- Hooks a folded steel cover to plastic tabs on the machine, so that no screw shows on its side. The cover slides forward to engage, from at least 12 mm behind its place: the slot's open rear end lies 7 mm behind the seated peg's axis, and the head reaches 5 mm ahead of that axis.
- Datum: the cover's inner face at depth 0; depths run inward, mm.
- Cover: mild steel sheet, 1.52 thick, powder coated after the peg is fixed. Nothing may show outside.
- Tab's slot, from the cover inward: 10.6 wide to depth 1.5, 6.6 wide to depth 4.5, then 10.6 wide to depth 7.8.
- Load: a hand pulling the cover outward, taken as 100 N on one peg.
- Six a machine, 360 a year.

Welding leaves the cover's outside unbroken, and mild steel welds readily to the sheet and takes the same powder coat. The peg is a small stepped stud, turned from bar in one chucking.

Its foot, 8 across and 1.2 thick, leaves 1.3 mm all round in the slot's first step for the weld. The neck is 6 across, with 0.3 of play a side. The head starts at depth 4.8, which is 0.3 behind the lip, and ends at 7.5, which is 0.3 short of the slot's floor. That leaves room for the coating and for a cover that is slightly out of place.

The head is 10 across, so it overlaps the lip by 1.7 a side, and a 0.5 chamfer on that edge helps it in. Strength doesn't set the neck: 100 N on 28 mm² is 3.5 MPa.

CAD program (CadQuery, mm):

```python
"""Cover peg."""

import cadquery as cq

PEG_D = 6
PEG_HEAD = 10
PEG_NECK = 4.8
PEG_L = 7.5
PEG_FOOT, PEG_FOOT_T = 8, 1.2  # the flange that a peg is welded by


def turned(profile):
    """Revolves a profile of (diameter, z) about the z axis."""
    return (
        cq.Workplane("XZ")
        .polyline([(d / 2, z) for d, z in profile])
        .close()
        .revolve(360, (0, 0, 0), (0, 1, 0))
    )


PEG = [(0, 0), (PEG_FOOT, 0), (PEG_FOOT, PEG_FOOT_T), (PEG_D, PEG_FOOT_T), (PEG_D, PEG_NECK), (PEG_HEAD - 1, PEG_NECK), (PEG_HEAD, PEG_NECK + 0.5), (PEG_HEAD, PEG_L), (0, PEG_L)]

result = turned(PEG)
```
